Design the plate that clamps a drive belt into a toothed jaw on the carriage of a wafer slide.

- The belt is 9 mm wide and stands on edge. Heights count from its lower edge.
- The jaw is 15.5 mm long and takes five belt teeth. The plate presses on the belt's smooth back.
- Above the belt, from height 9.5 to 15, the jaw has a flat seat for the plate, 0.12 mm below the belt's back. A ledge begins at 15.
- Two M2 threads in the seat, 9 mm apart about the jaw's middle, at height 11.7.
- The deck is 3.5 mm below the belt.
- The belt pulls with 24 N at most and must not climb out of the jaw. Nothing may cut into it.
- Clean room at 20 to 25 °C. We need 120 a year.

A flat plate is enough, since the jaw's seat already fixes how far the belt is squeezed. I laser-cut it from 2 mm stainless 304. Tumbling takes the burrs off, so that no edge cuts the belt, and passivation finishes it.

It is 15.5 mm long, like the jaw, so all five teeth are held in. Its height of 15.7 mm reaches from 1 mm below the belt to 0.3 mm under the ledge. The corners have a 1 mm radius.

Both screws sit above the belt, in 2.4 mm holes whose edges stay 1.5 mm clear of it. The plate therefore holds the belt as a short cantilever. Even if the whole 24 N pushed outward at the belt's middle, 7.2 mm below the screws, it would bend by 24 × 7.2³/(3 × 193,000 × 10.3) = 0.0015 mm. That is nothing against the 0.12 mm of squeeze.

The part in CadQuery (millimetres):

```python
"""Belt plate. Origin: middle of the plate's lower edge, 1 mm below the belt, in the face that presses on the belt.
JAW_Z and JAW_SCREW_Z count from the deck, 3.5 mm below the belt."""

import cadquery as cq

CLEAR = {2: 2.4, 2.5: 2.9, 3: 3.4, 4: 4.5}
JAW_Z = 2.5
JAW_L = 15.5
JAW_SCREWS, JAW_SCREW_Z = (-4.5, 4.5), 15.2
BELT_PLATE_T, BELT_PLATE_H, BELT_PLATE_R = 2, 15.7, 1


result = (
    cq.Workplane("YZ")
    .rect(JAW_L, BELT_PLATE_H)
    .extrude(BELT_PLATE_T)
    .edges("|X")
    .fillet(BELT_PLATE_R)
    .translate((0, 0, BELT_PLATE_H / 2))
    .cut(
        cq.Workplane("YZ")
        .pushPoints([(y, JAW_SCREW_Z - JAW_Z) for y in JAW_SCREWS])
        .circle(CLEAR[2] / 2)
        .extrude(BELT_PLATE_T)
    )
)
```
